Wash water must not follow the camera's leads or screws into the body of a spraying drone. The camera unit stands off the body's flat front wall, and this seal closes the gap round everything that passes through.

Requirements, from the leads' axis, x across and y up:

- Gap between the two flat faces: 1.4 mm, held by rigid collars.
- The leads' grommet has a flange 16 mm across at the datum.
- The collars are 6 mm across, at x ±16.5, y −5.
- The camera unit's flat face reaches 13.5 below the datum and 45 to each side.
- Water leaves the gap by two notches in the lower rim, which begin 28 from the middle. They must stay open.
- It must stay in place while the unit is offered up from outside.
- Hosed daily; 1,000 needed a year.

Two flat faces at a fixed distance suit a flat seal, so I cut it from closed-cell foam sheet with a steel-rule die. Sheet 2 mm thick in a 1.4 mm gap is squeezed by 30 %, and needs little force from the screws. An adhesive backing holds it while the unit is fitted.

One piece rings all three passages: a 17 mm hole for the grommet and two of 6.4 for the collars. The outline is 52 × 25 with 3 mm corners. That leaves at least 4 mm of foam between any hole and the edge. It ends 26 from the middle, 2 short of the drain notches, so water that gets behind the rim runs out again.

CAD program (CadQuery, mm):

```python
"""Camera gasket. Closed-cell foam; origin on the grommet's axis."""

import cadquery as cq

CAMERA_SCREW, CAMERA_LEAD_Y = (16.5, -6), -1
CAMERA_OPENING, CAMERA_COLLAR = 17, 6  # in the back for the grommet, and on it round each screw
CAMERA_GASKET, CAMERA_GASKET_T = (52, 25), 2  # foam in the gap, round leads and screws, squeezed 30 %
BOTH = (1, -1)
CAMERA_SCREWS = [(side * CAMERA_SCREW[0], CAMERA_SCREW[1]) for side in BOTH]


def pierced(outline, thickness, holes):
    """A flat plate from its outline and its round holes (x, y, d)."""
    plate = cq.Workplane("XY").placeSketch(outline).extrude(thickness)
    for x, y, d in holes:
        plate = plate.pushPoints([(x, y)]).circle(d / 2).cutThruAll()
    return plate


outline = cq.Sketch().rect(*CAMERA_GASKET).vertices().fillet(3).reset()

result = pierced(outline, CAMERA_GASKET_T, [(0, 0, CAMERA_OPENING), *((x, y - CAMERA_LEAD_Y, CAMERA_COLLAR + 0.4) for x, y in CAMERA_SCREWS)])
```
